This is the pressure housing of a small air cylinder; 30,000 a year. Depths run from its front face, along the bore.

- Piston: bore 20 H9, stop wall at 42.5 mm; its wear ring runs back to 39.8.
- Collar: seat 22 H9, 5 mm deep, held by a DIN 472 ring 22 x 1 whose front lies at 1.6.
- Air: two M5 fittings, 4 mm threads, on one side, feeding the bore at 10.5 and 41.
- Mounting: two ISO 4762 M5 screws, 36 mm apart across the axis, from either end, heads sunk.
- Switches: M3 square nuts (5.5 x 2.4 mm), sliding lengthwise; switch seat at most 20 mm from the axis.
- A flat for a 26 x 16 mm label, beside the ports' side.
- 1.0 MPa, proof 1.5; blows of about 3 kN on the ring.
- Within 42 x 42 x 52 mm and 110 g, switch screws (9.7 mm from tip to top of head) included.

The nuts need an undercut channel along the whole length, which an extrusion die gives for nothing. I use 6063-T6: the body weighs 98 g, where zinc would pass 240.

The profile is 36 mm square, which leaves 0.8 mm beside the 9 mm counterbores. The screws take one diagonal, so the rail stands on a cut-back corner of the other, its top 19.4 mm from the axis. There the screw heads pass the square by only 0.7 mm.

The bore is blind, which saves a rear cover. A 20.4 mm undercut, 2.4 mm wide, lets the hone run out behind the wear ring's track, and the rear port opens into it. Hard anodising of 25 microns narrows holes by 0.025 mm, so the bore is cut to 20.05 and the seat to 22.05.

The ring's groove is 23.1 mm across. A 3 kN blow puts about 94 MPa on its side. Ramps of 30 degrees lead the seals in. Each port narrows to 1.5 mm.

The part in build123d (millimetres):

```python
"""Body."""

from math import radians, tan
from build123d import *

bore_d = 20
lead_angle = 30  # ramps that a seal passes
lead_slope = tan(radians(lead_angle))
lead_in = 0.3
edge_break, burr = 0.2, 0.15
m5_d, m5_pitch, m5_core = 5, 0.8, 4.2  # ISO 261 M5 x 0.8: ports
tap_lead = 1.5 * m5_pitch
coat_room = 0.05  # bore and collar seat are cut so much over size, within 0.01, and are H9 once coated
body_w = 36
body_l = 46.5
corner_d = 47
corner_blend = 0.5
rear_wall = 4
bore_depth = body_l - rear_wall
honed_d = bore_d + coat_room  # honed before the anodising and polished after it, Ra 0.2
undercut_d, undercut_w = 20.4, 2.4  # run-out for the hone, behind the wear ring's track
bore_lead = 0.7
seat_size = 22
seat_d = seat_size + coat_room
seat_depth = 5
groove_at, groove_w, groove_d = 1.6, 1.2, 23.1  # groove for DIN 472 22 x 1: 1.1 H13 x 23 H12 once coated
recess_d, recess_depth = 20, 0.5  # in the rear face
mount_pitch, mount_angle = 36, -45
mount_d, cbore_d = 5.5, 9  # for ISO 4762 M5
cbore_depth = 7  # at both ends
ports_at = (10.5, body_l - 5.5)  # in the left face
port_thread, port_depth, orifice_d = 4, 6.5, 1.5  # full 6H thread for an M5 fitting's stud, left uncoated
port_tapped = port_thread + tap_lead
rail_angle = 45
rail_base, rail_floor, rail_lip, rail_top = 13, 15.3, 18.2, 19.4
rail_w, rail_gap = 8, 3.3
channel_w = 5.8  # for JIS B 1163 M3 square nuts
rail_r, lip_r, root_r = 0.8, 0.6, 0.4


def body_section():
    """The extruded profile: a square whose corners lie on a circle, one of them cut back to carry the rail."""
    along_rail = (Align.MIN, Align.CENTER)
    with BuildSketch() as section:
        Rectangle(body_w, body_w, rotation=rail_angle)
        Circle(corner_d / 2, mode=Mode.INTERSECT)
        with Locations((rail_base, 0)):
            Rectangle(body_w, corner_d, align=along_rail, mode=Mode.SUBTRACT)
        fillet(section.vertices(), corner_blend)
        with Locations((rail_base, 0)):
            Rectangle(rail_top - rail_base, rail_w, align=along_rail)
        with Locations((rail_floor, 0)):
            Rectangle(rail_lip - rail_floor, channel_w, align=along_rail, mode=Mode.SUBTRACT)
            Rectangle(rail_top - rail_floor, rail_gap, align=along_rail, mode=Mode.SUBTRACT)
        for height, width, radius in (
            (rail_top, rail_w, rail_r),
            (rail_top, rail_gap, lip_r),
            (rail_lip, rail_gap, root_r),
            (rail_lip, channel_w, root_r),
            (rail_floor, channel_w, root_r),
            (rail_base, rail_w, root_r),
        ):
            fillet([v for v in section.vertices() if Vector(v.X, abs(v.Y)) == Vector(height, width / 2)], radius)
    return section.sketch.rotate(Axis.Z, rail_angle)


front = Plane((0, 0, 0), x_dir=(1, 0, 0), z_dir=(0, 0, -1))
rear = Plane.XY.offset(body_l)
left = Plane((-body_w / 2, 0, 0), x_dir=(0, 0, 1), z_dir=(-1, 0, 0))
section = body_section()
with BuildPart() as body:
    extrude(section, amount=body_l)
    ends = body.edges().group_by(Axis.Z)
    chamfer(ends[0] + ends[-1], burr)
    # Collar seat and blind bore, each with its lead-in, the ring's groove and the hone's run-out
    with BuildSketch(Plane.XZ):
        Polygon(
            (0, 0),
            (seat_d / 2 + lead_in * lead_slope, 0),
            (seat_d / 2, lead_in),
            (seat_d / 2, seat_depth),
            (honed_d / 2 + bore_lead * lead_slope, seat_depth),
            (honed_d / 2, seat_depth + bore_lead),
            (honed_d / 2, bore_depth),
            (0, bore_depth),
            align=None,
        )
        with Locations((0, groove_at)):
            Rectangle(groove_d / 2, groove_w, align=Align.MIN)
        with Locations((0, bore_depth - undercut_w)):
            Rectangle(undercut_d / 2, undercut_w, align=Align.MIN)
    revolve(axis=Axis.Z, mode=Mode.SUBTRACT)
    with Locations(rear):
        Hole(recess_d / 2, recess_depth)
    # Mounting holes, counterbored from both ends
    for face, angle in ((front, -mount_angle), (rear, mount_angle)):
        with Locations(face), PolarLocations(mount_pitch / 2, 2, angle):
            CounterBoreHole(mount_d / 2, cbore_d / 2, cbore_depth)
    mouths = body.edges().filter_by(GeomType.CIRCLE).filter_by(lambda e: abs(e.radius - cbore_d / 2) < 0.01).group_by(Axis.Z)
    chamfer(mouths[0] + mouths[-1], lead_in)
    # Air ports
    with Locations(left), Locations(*[(at, 0) for at in ports_at]):
        CounterSinkHole(m5_d / 2, m5_d / 2 + edge_break, port_tapped, 90)
        Hole(m5_core / 2, port_depth)
        Hole(orifice_d / 2, body_w / 2)

result = body.part
```
